- Left side panel of a humanoid robot's torso, through which the battery is changed by hand.
- Datum: the waist axis; x forward, y left, z up from the waist's reference plane.
- Chest and back covers end at x = ±41.3. Their curved outside, from z = 50 upward, sets this panel's surface: y = 95 at z = 112, and y = 100 at z = 215.
- A shoulder cover begins at z = 292.
- The battery fills x = −32 to 48, z = 112 to 232, with its face at y = 99. Its catch stands 2.2 mm above it, from x = −20 to −4.
- Turning shoulder parts and their stop need a radius of 37 mm about y, near z = 291.
- The frame's rear face is at x = −35.5 and its front face at x = 38. Both have M3 threads at (y 68, z 100) and (80.3, 268).
- Falls on the side; 3,000 a year.

The panel continues the torso's curve, so it is a PC-ABS skin 2.2 mm thick, moulded sideways. It is about 82 mm wide and ends just below z = 292.

- **Battery window:** it leaves 1 mm round the pack, with a notch above for the catch. The pack reaches x = 48, past the panel's front edge, so the window runs out through that edge and the chest cover has to complete it.
- **Shoulder:** the top edge has half of a round opening, about 38 mm in radius, clear of the turning parts. Ending the panel at the shoulder's height lets it go on with the arm's first link already fitted.
- **Fixing:** four tabs, 2 mm thick, reach in over the frame's front and rear faces. M3 × 6 screws hold them there, where chest and back covers hide the heads.
- **Holes:** they run fore and aft, across the mould's pull, so they are drilled afterwards.

The model, in CadQuery:

```python
"""Left flank cover."""

import math
import cadquery as cq

SHOULDER_Z = 292
DRAFT = 1.5
SLOPE = math.tan(math.radians(DRAFT))
COVER_WALL = 2.2
CLEAR = 3.4                                # clearance hole of the M3 screws

# station z, half width y, height x, corner across, corner high
TORSO_BACK = [(50, 64, -62, 9, 9), (112, 95, -68, 20, 22), (215, 100, -69, 22, 23), (292, 102, -67, 24, 23),
              (317, 97, -60, 28, 24), (326, 89.5, -55, 29, 24)]
TORSO_FRONT = [(*row[:2], *front) for row, front in zip(TORSO_BACK, [(58, 14, 13), (68, 40, 24), (81, 58, 37), (69, 52, 32), (58, 44, 28), (53, 41, 27)])]
RIM_GROOVE = (53, 54.3, 0.7)                                            # round the covers' lower edge: from z, to z, depth
FLANK_HALF, SHOULDER_WINDOW = 41, 37.7
BATTERY = (-32, 48, 112, 232)
CATCH = (-20, -4, 82, 2.2)                                               # the battery's sprung catch: from x, to x, y of its face, height
FRAME_BACK = -35.5
FRAME_FRONT = 38
FLANK_TABS = [(68, 100), (80.3, 268)]                                    # y, z of the screws


def slab(x0, x1, z0, z1, start, end, draft, r=0):
    """A rectangle drawn along y from start to end with draft; a negative draft widens it."""
    if draft < 0:
        grow = abs(end - start) * math.tan(math.radians(-draft))
        return slab(x0 - grow, x1 + grow, z0 - grow, z1 + grow, end, start, -draft)
    outline = cq.Sketch().rect(x1 - x0, z1 - z0)
    if r:
        outline = outline.vertices().fillet(r).reset()
    plane = cq.Plane(((x0 + x1) / 2, start, (z0 + z1) / 2), (1, 0, 0), (0, end - start, 0))
    return cq.Workplane(plane).placeSketch(outline).extrude(abs(end - start), taper=draft)


def half_section(rows, k, base=0):
    """The control polygon of a section's left quarter: flank, corner, top, and back to the parting at base."""
    z, y, x, across, high = rows[k]
    up = math.copysign(1, x - base)
    lean = SLOPE * abs(x - base) * (1 - across / y)
    flank = [(h, y - SLOPE * abs(h - base)) for h in (base, x - up * high, x - up * 0.43 * high)]
    corner = [(x, y - lean - 0.43 * across), (x, y - lean - across)]
    tilt = 0.6 * SLOPE if k == 0 else 0
    return [cq.Vector(h, v, z + tilt * abs(h - base)) for h, v in flank + corner + [(x, 0), (base, 0)]]


def thinned(rows, wall):
    """The rows of the room inside a wall; it runs past the open lower end."""
    inner = []
    for k, (z, y, x, across, high) in enumerate(rows):
        before, after = rows[max(k - 1, 0)], rows[min(k + 1, len(rows) - 1)]
        up = math.copysign(1, x)
        flare = (after[1] - before[1]) / (after[0] - before[0])
        rise = up * (after[2] - before[2]) / (after[0] - before[0])
        shift = -0.5 if k == 0 else wall * flare / math.hypot(1, flare)
        d, down = (wall * math.hypot(1, r) - r * shift for r in (flare, rise))
        inner.append((z + shift, y - d, x - up * down, across - d, high - down))
    return inner


def waist(rows, base=0):
    """The straight-sided lower part of the front or back half, with creases at its rows."""
    wires = []
    for k in range(3):
        p = half_section(rows, k, base)
        wires.append(cq.Wire.assembleEdges([
            cq.Edge.makeBezier(p[:2]),
            cq.Edge.makeBezier(p[1:5]),
            cq.Edge.makeLine(p[4], p[5]),
            cq.Edge.makeLine(p[5], p[6]),
            cq.Edge.makeLine(p[6], p[0]),
        ]))
    return cq.Workplane(obj=cq.Solid.makeLoft(wires, True))


def eased(rows, s):
    """The control polygon at a share s of the way from the third row to the fourth, where the slope eases into the next row."""
    p, q, r = (half_section(rows, k) for k in (2, 3, 4))
    step, beyond = (q[0] - p[0]).Length, (r[0] - q[0]).Length
    points = []
    for corner in zip(p, q, r):
        values = []
        for a, b, c in zip(*(v.toTuple() for v in corner)):
            m, n = (b - a) / step, (c - b) / beyond
            rate = 2 * m * n / (m + n) if m * n > 0 else 0
            values.append(a + (b - a) * s + s * s * (1 - s) * (b - a - rate * step))
        points.append(cq.Vector(*values))
    return points


def chest(back, front):
    """The curved upper part, which runs a little past the shoulder's row."""
    wires = []
    for k in range(11):
        b, f = eased(back, 0.105 * k), eased(front, 0.105 * k)
        wires.append(cq.Wire.assembleEdges([
            cq.Edge.makeBezier(b[4:0:-1]),
            cq.Edge.makeBezier(b[1::-1]),
            cq.Edge.makeBezier(f[:2]),
            cq.Edge.makeBezier(f[1:5]),
            cq.Edge.makeLine(f[4], f[5]),
            cq.Edge.makeLine(f[5], b[5]),
            cq.Edge.makeLine(b[5], b[4]),
        ]))
    return cq.Workplane(obj=cq.Solid.makeLoft(wires))


def torso(back, front):
    """The left half of the torso, up to the shoulder."""
    return waist(back).union(waist(front)).union(chest(back, front), tol=1e-4)


# The room inside the cover, less the tabs that lie on the frame
room = torso(thinned(TORSO_BACK, COVER_WALL), thinned(TORSO_FRONT, COVER_WALL))
for x, way in ((FRAME_BACK, 1), (FRAME_FRONT, -1)):
    seat = x - 2.2 * way
    for y, z in FLANK_TABS:
        room = room.cut(slab(*sorted((seat + 0.06 * way, seat + 2.1 * way)), z - 4.5, z + 4.5, y - 5, 110, -0.52))

# The torso's side between chest and back cover
cover = (
    torso(TORSO_BACK, TORSO_FRONT)
    .intersect(slab(-FLANK_HALF - 0.25, FLANK_HALF + 0.25, 0, SHOULDER_Z + 0.4, 43, 110, 0.55))
    .cut(room)
)

# Shoulder window
radius = SHOULDER_WINDOW + 1.1
shoulder_window = (
    cq.Workplane("YZ", origin=(0, 0, SHOULDER_Z - 1))
    .polyline([(50, 0), (50, radius), (110, radius - 60 * math.tan(math.radians(1))), (110, 0)])
    .close()
    .revolve(360, (0, 0), (1, 0))
)
cover = cover.cut(shoulder_window)

# Rim groove
low, high, depth = RIM_GROOVE
rim_groove = (
    slab(-80, 80, low, high, 55, 75, -0.6)
    .cut(waist(thinned(TORSO_FRONT, depth), -1))
    .cut(waist(thinned(TORSO_BACK, depth), 1))
)
cover = cover.cut(rim_groove)

# Battery window, with a notch for the catch
x0, x1, z0, z1 = BATTERY
cover = cover.cut(slab(x0 - 1, x1 + 1, z0 - 1, z1 + 1, 85, 110, 0.6, r=3))
cover = cover.cut(slab(CATCH[0] - 1, CATCH[1] + 1, z1 - 2, z1 + CATCH[3] + 0.5, 85, 110, 0.6))

# Screw holes through the tabs
holes = cq.Workplane("YZ").pushPoints(FLANK_TABS).circle(CLEAR / 2).extrude(50, both=True)

result = cover.cut(holes)
```
